Job: to steer a sliding lid on top of a clear draw box, stop it when shut, and hold a cover layer above it at the right height. Datum: the middle of the box's top rear edge, y negative toward the front.

- Below: a flat acrylic top panel with a 120 mm hand hole centred at y = -150, which must stay clear.
- Lid: acrylic, 129 mm wide and 3 mm thick (2.85 to 3.15). It enters from the rear, and its front edge must stop at y = -218. Its front corners have a 3 mm radius.
- Above: an acrylic cover layer, 150 x 228 mm outside, open at the rear. Its inner opening is 120 mm wide and ends at y = -213.
- The lid must slide freely by hand at any sheet thickness within 5%.
- Misuse lifts the cover's inner edges with 96 N a side, 30 mm from the rear.
- It is in plain view; 200 a year.

The lid needs play in both directions, and the spacer sets both. I cut it from 4 mm extruded acrylic: with sheet held within 5%, the lid has 0.65 to 1.35 mm of play in height. A 3 mm spacer would leave none.

The legs stand 130 mm apart, which gives 0.5 mm each side of the lid. Each leg is 10 mm wide and ends flush with the cover's outer edge, so the cover overhangs by 5 mm and has a 10 mm lap for cement. Under the 96 N lift, the inner edge of that bond is the place to test.

The crosspiece has its inner edge at y = -218 and is the lid's stop. Its inside corners have a 1.5 mm radius, smaller than the lid's 3 mm, so the lid meets the straight edge first.

One laser-cut U shows no corner seams and keeps the legs in one piece, at the price of more sheet.

The model, in OpenSCAD:

```openscad
// Guide spacer.

$fn = 96;

GUIDE_W = 150;
GUIDE_L = 228;
SPACER_T = 4;  // the height of the groove
SPACER_LEG = 10;  // leaves the cap a lip of 5
GUIDE_OUTER_R = 1;
GUIDE_INNER_R = 1.5;
leg = SPACER_LEG;
thickness = SPACER_T;
eps = 0.01;

module opening() {
    translate([-GUIDE_W / 2 + leg, -GUIDE_L + leg])
        square([GUIDE_W - 2 * leg, GUIDE_L - leg + eps]);
}

module layer() {
    linear_extrude(thickness)
        // outer corners and leg ends
        offset(r = GUIDE_OUTER_R) offset(delta = -GUIDE_OUTER_R)
        // inner corners
        offset(r = -GUIDE_INNER_R) offset(delta = GUIDE_INNER_R)
        difference() {
            translate([-GUIDE_W / 2, -GUIDE_L])
                square([GUIDE_W, GUIDE_L]);
            opening();
        }
}

layer();
```
